- Access door on the sloping shoulder of a robot's cover, one on each side.
- Datum: middle of the shoulder panel, which slopes at 45° and is 110 mm high; x along it, y up the slope.
- The opening to close: 352 × 54 mm, centred.
- Two hinges, 56 mm long, at x = ±150. Their pins lie at y = −45, 4 mm above the panel, with knuckles of 3.9 mm radius; the fixed middle one stands square on the panel. Their 2 mm leaves lie on the door's outer face, up to y = −37.2.
- An M4 nut sits in the panel at (0, 34).
- The left door carries a rating plate, 300 × 62 mm, centred at (0, −6).
- It swings 110° downward, by hand, with one tool.
- Rain, hose spray and radiant heat. It sheds water but need not seal.
- 240 a year.

A flat plate that overlaps its opening sheds water without a folded rim. The door is 380 × 81.5 mm, so it laps 14 mm at the top and both ends, and 13.5 mm at the bottom.

The lower edge lies at y = −40.5, and the hinge knuckles reach to −41.1. With an even lap of 14 mm the edge would lie at y = −41, and that 0.1 mm is too little: powder lies 0.06 to 0.1 mm thick on each face, so the coated edge would jam on the fixed knuckles. Raised by 0.5 mm, it has a gap of 0.6 mm, of which two coats leave at least 0.4 mm. The outer knuckles, which turn with the door, clear the panel by only 0.1 mm, so powder would jam them too. They and the panel under them must be masked before coating, and greased afterwards. The upper lap has room for the single screw: a Ø4.5 hole at (0, 34), 7 mm from the edge and in the middle of the lap.

The material is 2 mm DC01. It is laser-cut, with 4 mm corners and brushed edges for a hand that opens it. Steel lets the hinge leaves be welded straight on, and stands radiant heat better than a plastic flap would.

The rating plate fits between screw and leaves, so both doors are the same blank and fit either side. It clears the leaves by only 0.2 mm, so their upper edges are welded only outward of x = ±155, past the plate's ends. The doors are powder-coated after the hinges are welded.

The part in CadQuery (millimetres):

```python
"""Rear door."""

import cadquery as cq

COVER_T = 2
TOP_HALF, WAIST_HALF = 167, 140
DOORS = {"waist": (WAIST_HALF, -50, 290, 100), "rear": (TOP_HALF, 345, 380, 82)}  # shoulder, y, length, height
EDGE_RISE = 0.5  # lifts the door's lower edge, so that its powder coat clears the fixed hinge knuckles
CLEAR = {3: 3.4, 4: 4.5, 5: 5.5, 6: 6.6, 8: 9, 10: 11, 12: 13.5, 16: 16.5, 22: 22.5}

name = "rear"

*_, length, height = DOORS[name]
plate = (
    cq.Workplane("XY")
    .box(length, height - EDGE_RISE, COVER_T, centered=(True, True, False))
    .translate((0, EDGE_RISE / 2, 0))
    .edges("|Z")
    .fillet(4)
    .faces(">Z")
    .workplane(origin=(0, 0, 0))
    .pushPoints([(0, height / 2 - 7)])
    .hole(CLEAR[4])
)

result = plate
```
